A crawler carries an underwater lamp of up to 0.67 kg at each front corner, on a steel panel that rises rearwards at 25.8 degrees. The lamp's 6 mm cable enters the body through a gland in the panel, 26 behind the lamp's back. This part holds the lamp with its axis level, 19 mm above the panel's surface at that gland, and leads the cable there dry. The lamp has an M20 x 1.5 stud, 22 long, with a plain neck of 17.8 diameter between 9 and 14.5 from its back. It must be turned upright and then locked by an 8 mm thick nut. Depth is 30 m in sludge; 120 are needed a year.

The lamp has to be screwed in, turned to any angle and still seal, so the seal can't depend on a tightened shoulder. I use an O-ring on the stud's plain neck. It sits in a pocket 22 across and 3.2 deep in the post's front face, where its 2.5 mm cord is squeezed into 2.1, and the lock nut closes the pocket.

The post is 32 mm square bar in S235, which welds to the panel. The pocket leaves 5 mm of wall on each side. With its face 10 mm behind the lamp, the nut has room and the pocket lies over the neck.

The foot is sawn to the panel's slope, so the stud's hole comes out level when the post is welded on. At the thread's inner end a 16 mm hole turns down through the foot, wide enough for the cable to bend to its gland. Edges are tumbled and the post is painted with the body.

CAD program (FreeCAD, mm):

```python
"""Lamp post."""

import math
import FreeCAD as App
import Part
from FreeCAD import Vector

BODY_FRONT = -300
SHOULDER_Z = 453
TOP_Z = 510
HIP_RUN = 118
HIP = math.atan2(TOP_Z - SHOULDER_Z, HIP_RUN)
LAMP_POST = 32
LAMP_POST_X = -250
LAMP_Z = 496
LAMP_POST_TOP = 514
LAMP_WAY = 16
LAMP_STUD = 20
LAMP_TAP = 20
LAMP_POCKET = (22, 3.2)


def bores(holes):
    """Blind holes (mouth, direction, diameter, depth), as solids to take away."""
    return [Part.makeCylinder(d / 2, depth, Vector(*mouth), way) for mouth, way, d, depth in holes]


X = Vector(1, 0, 0)
Z = Vector(0, 0, 1)


def slope_z(inside):
    return SHOULDER_Z + inside * math.tan(HIP)


LAMP_POST_Z = slope_z(LAMP_POST_X - BODY_FRONT)
LAMP_POST_H, LAMP_POST_AXIS = LAMP_POST_TOP - LAMP_POST_Z, LAMP_Z - LAMP_POST_Z
MITRE = LAMP_POST / 2 * math.tan(HIP)  # a slope that rises along x
LAMP_SPOT = ((-LAMP_POST / 2, 0, LAMP_POST_AXIS), X, *LAMP_POCKET)

half = LAMP_POST / 2
profile = Part.makePolygon([
    Vector(-half, -half, -MITRE),
    Vector(half, -half, MITRE),
    Vector(half, -half, LAMP_POST_H),
    Vector(-half, -half, LAMP_POST_H),
    Vector(-half, -half, -MITRE),
])
post = Part.Face(profile).extrude(Vector(0, LAMP_POST, 0))
for bore in bores([LAMP_SPOT, (*LAMP_SPOT[:2], LAMP_STUD, LAMP_TAP), ((0, 0, LAMP_POST_AXIS), Z * -1, LAMP_WAY, 2 * LAMP_POST)]):
    post = post.cut(bore)

result = post.removeSplitter()
Part.show(result)
```
